Please design the column that carries a robot arm's first joint. Datum is the bench surface on the joint's vertical axis.

- **Bench:** six M4 threads on 76 mm at ±45°, ±90° and ±135°; two 4 mm dowels on 80 mm at 0° and 180°.
- **Top:** a separate head plugs in with a 41.97 mm spigot. Its end face sits at height 70 and its 46 mm collar starts at 88.5. The end face has eight M4 threads on 34 mm, from 0° every 45°, and two 3 mm dowels at 22.5° and 157.5°.
- **Inside:** a 22 mm motor hangs down the axis to the bench. Its lead leaves at 72°, height 19, through a grommet for a 12 mm hole.

The load is 70 Nm of tilt in any direction, which is the peak of the arm's second joint, and 70 Nm about the axis. The joint above is 66 mm across, and the foot screws go in from above with it in place. Its sensor cover stands out 8 mm more, over the screw at -90°, and comes off. The foot may be up to 110 mm across. Two a year; weight counts.

A hollow cone carries tilt from any side with little metal, and it can be turned in one piece from 7075-T6 bar.

It tapers from 57 mm at the foot to 46.4 at the rim, with walls of 2 to 3.3 mm. The rim round the 42 mm bore stands above the head's seat and carries hardly any tilt. The weakest ring that does carry it lies just under the lip, 49.3 outside and 45.3 inside: 70,000 Nmm / 3,380 mm³ = 21 MPa. Even three times that at the edge of the cable hole is low, so stiffness is the reason for the diameter.

The head seats on an inner lip, 5 thick, at height 70. The rim ends at 88.4, so a 0.1 gap stays under the collar and only the lip sets the height. The lip's 26 mm bore passes the motor with 2 mm all round, and its screws go in from below through the open foot.

The foot is 96 across and 3.5 thick. On the 76 circle a driver passes the 66 mm joint, as long as its sensor cover is off. Tilt over the foot's edge, in the worst direction, pulls one foot screw with about 340 N, which is small for an M4.

CAD program (FreeCAD, mm):

```python
"""Pedestal."""

import math

import FreeCAD as App
import Part
from FreeCAD import Vector

CLEAR = {1.6: 1.8, 2: 2.4, 2.5: 2.9, 3: 3.4, 4: 4.5, 5: 5.5, 6: 6.6, 8: 9}  # ISO 273 medium
SLIP = 0.03  # taken off a pilot, or added to a dowel's free hole
LEAD = 0.4  # lead-in chamfers
MOUNT_T = 3  # the flange by which a link carries a joint
PILOT_D = 42


class PEDESTAL:
    h = 94.5
    foot_d = 96
    foot_t = 3.5
    low_d = 57
    top_d = 46
    wall = 2
    pcd = 76
    bolts = (-90, -45, 45, 90, 135, -135)
    dowel_pcd = 80
    dowel = 4
    root = 0.8
    hole_d = 12
    hole_z = 19
    hole_angle = 72


class PEDESTAL_HEAD:
    neck = 3
    gap = 0.1
    seat = 70
    lip = 5
    bore = 26
    pcd = 34
    m = 4
    screws = 8
    dowel = 3
    dowels = (22.5, 157.5)


def ring(pcd, angles):
    """Points on a bolt circle: at the given angles, or so many evenly spaced."""
    angles = [360 * k / angles for k in range(angles)] if isinstance(angles, int) else angles
    return [(pcd / 2 * math.cos(math.radians(a)), pcd / 2 * math.sin(math.radians(a))) for a in angles]


def drilled(d, depth, points, z):
    """Flat-bottomed or through holes, down from z at each point."""
    return [Part.makeCylinder(d / 2, depth, Vector(x, y, z - depth)) for x, y in points]


def pedestal_d(z):
    p = PEDESTAL
    return p.low_d + (p.top_d - p.low_d) * (z - p.foot_t) / (p.h - MOUNT_T - p.foot_t)


PEDESTAL_BOLTS, PEDESTAL_DOWELS = ring(PEDESTAL.pcd, PEDESTAL.bolts), ring(PEDESTAL.dowel_pcd, 2)
HEAD_BOLTS, HEAD_DOWELS = ring(PEDESTAL_HEAD.pcd, PEDESTAL_HEAD.screws), ring(PEDESTAL_HEAD.pcd, PEDESTAL_HEAD.dowels)
CONE_TOP = PEDESTAL.h - MOUNT_T - PEDESTAL_HEAD.neck - PEDESTAL_HEAD.gap


def pedestal_outline():
    """The turned outline as (diameter, z) corners."""
    p, h = PEDESTAL, PEDESTAL_HEAD
    return [
        (p.low_d - 2 * p.wall, 0),
        (p.foot_d, 0),
        (p.foot_d, p.foot_t - 0.5),
        (p.foot_d - 2 * 0.5, p.foot_t),
        (p.low_d, p.foot_t),
        (pedestal_d(CONE_TOP), CONE_TOP),
        (PILOT_D + 2 * LEAD, CONE_TOP),
        (PILOT_D, CONE_TOP - LEAD),
        (PILOT_D, h.seat),
        (h.bore, h.seat),
        (h.bore, h.seat - h.lip),
        (pedestal_d(h.seat - h.lip) - 2 * p.wall, h.seat - h.lip),
    ]


p, h = PEDESTAL, PEDESTAL_HEAD

points = [Vector(d / 2, 0, z) for d, z in pedestal_outline()]
profile = Part.Face(Part.makePolygon(points + points[:1]))
part = profile.revolve(Vector(0, 0, 0), Vector(0, 0, 1), 360)

root_edges = [e for e in part.Edges
              if isinstance(e.Curve, Part.Circle) and abs(2 * e.Curve.Radius - p.low_d) < 0.005]
part = part.makeFillet(p.root, root_edges)

holes = drilled(CLEAR[h.m], h.lip, HEAD_BOLTS, h.seat)
holes += drilled(h.dowel + SLIP, h.lip, HEAD_DOWELS, h.seat)
holes += drilled(CLEAR[4], p.foot_t, PEDESTAL_BOLTS, p.foot_t)
holes += drilled(p.dowel + SLIP, p.foot_t, PEDESTAL_DOWELS, p.foot_t)

# Cable port, through one side of the wall
port_r = pedestal_d(p.hole_z) / 2 + 0.3
cable_port = Part.makeCylinder(p.hole_d / 2, 2 * 6, Vector(port_r - 6, 0, p.hole_z), Vector(1, 0, 0))
cable_port.rotate(Vector(0, 0, 0), Vector(0, 0, 1), p.hole_angle)
holes.append(cable_port)

result = part.cut(holes)
Part.show(result)
```
